Ten times a year we need an outer cover for the stretching middle of a gut robot. It keeps two wound threads in place and gives the bowel a soft surface.

Measure from the rear end of the actuator body, a soft silicone tube 13.2 mm across and 56 mm long. The threads lie half sunk in its surface and stand 0.25 mm proud. One is wound right-handed, the other left-handed, each with 22.8 turns at 2.3 mm pitch, starting 1.78 mm from the end. A balloon 14.8 mm across butts against each end of the body, and the cover is bonded to it.

The body stretches by 14 mm over its free 44 mm and bends 90° to any side. In normal use air pushes it with up to 9.6 N, and the cover should use little of that. It works wet, at body temperature, in a bore of 20 mm or more.

A sleeve pulled over the body could creep and let the threads wander. I cast the cover over the wound body instead, so it fills the space round each thread and bonds as it cures. It is cast at room temperature.

Stiffness settles material and wall. Silicone of Shore 00-30 has a modulus near 0.12 MPa. At 14.3 mm across, the wall is 0.55 mm and its section 24 mm², so the stroke costs 24 x 0.12 x 14/44 = 0.9 N of the 9.6.

That diameter alone would leave 0.3 mm over the threads. A low ridge follows each thread, up to 14.6 mm across, and brings the cover there to 0.45 mm, while the rubber between the ridges stays thin.

At each end a plain band, 3.85 mm long and 14.8 mm across, covers the last turn of thread. It meets the balloon flush and gives a 0.8 mm wide face for the bond.

The model, in CadQuery:

```python
"""Actuator skin. Cast over the wound body: ridged, with a plain band at each end."""

import cadquery as cq

MIDDLE_L = 56
BODY_D = 13.2
WIND_PITCH = 2.3
WIND_TURNS = 23
GROOVE_DEPTH = 0.25  # for a 0.4 thread
WIND_FROM = (MIDDLE_L - WIND_TURNS * WIND_PITCH) / 2
SKIN_D, RIDGE_D, RIDGE_R, BAND_D = 14.3, 1.8, 6.4, 14.8


def tube(d, bore, length):
    return cq.Workplane("XY").circle(d / 2).circle(bore / 2).extrude(length)


def strand(radius, section, turns, lead_in=0.0):
    """A section swept along the winding's helix, which crosses +x at z = 0."""
    path = cq.Wire.makeHelix(WIND_PITCH, WIND_PITCH * turns, radius)
    path = path.moved(cq.Location((0, 0, -WIND_PITCH * lead_in), (0, 0, 1), -360 * lead_in))
    start = path.positionAt(0)
    plane = cq.Plane(origin=start, xDir=cq.Vector(-start.x, -start.y, 0), normal=path.tangentAt(0))
    return cq.Workplane(plane).placeSketch(section).sweep(path, isFrenet=True)


THREAD_SECTION = cq.Sketch().regularPolygon(GROOVE_DEPTH, 4)
RIDGE_SECTION = cq.Sketch().circle(RIDGE_D / 2)


def grooved_turn(d, bore, ridged=False):
    """One pitch of a tube with a groove for each thread, and a ridge over each if it is ridged."""
    groove = strand(BODY_D / 2, THREAD_SECTION, 0.6, lead_in=0.05)
    turn = cq.Workplane("XY").cylinder(3 * WIND_PITCH, d / 2).rotate((0, 0, 0), (0, 0, 1), -90)
    if ridged:
        turn = turn.union(strand(RIDGE_R, RIDGE_SECTION, 0.6, lead_in=0.05))
    core = cq.Workplane("XY").cylinder(6 * WIND_PITCH, bore / 2).rotate((0, 0, 0), (0, 0, 1), -90)
    quarter = cq.Workplane("XY").box(20, 10, WIND_PITCH / 2, centered=(True, False, False))
    return (
        turn.cut(core)
        .cut(groove)
        .intersect(quarter)
        .mirror("XZ", union=True)
        .mirror("XY", union=True)
    )


TURNS = [(0, 0, WIND_FROM + (k + 0.5) * WIND_PITCH) for k in range(WIND_TURNS)]
PLAIN_ENDS = [(0, 0, 0), (0, 0, MIDDLE_L - WIND_FROM)]

ridged, band = grooved_turn(SKIN_D, BODY_D, ridged=True), grooved_turn(BAND_D, BODY_D)
plain = tube(BAND_D, BODY_D, WIND_FROM)

pieces = [ridged.val().moved(cq.Location(p)) for p in TURNS[1:-1]]
pieces += [band.val().moved(cq.Location(p)) for p in (TURNS[0], TURNS[-1])]
pieces += [plain.val().moved(cq.Location(p)) for p in PLAIN_ENDS]

result = cq.Workplane("XY").newObject(pieces).combine()
```
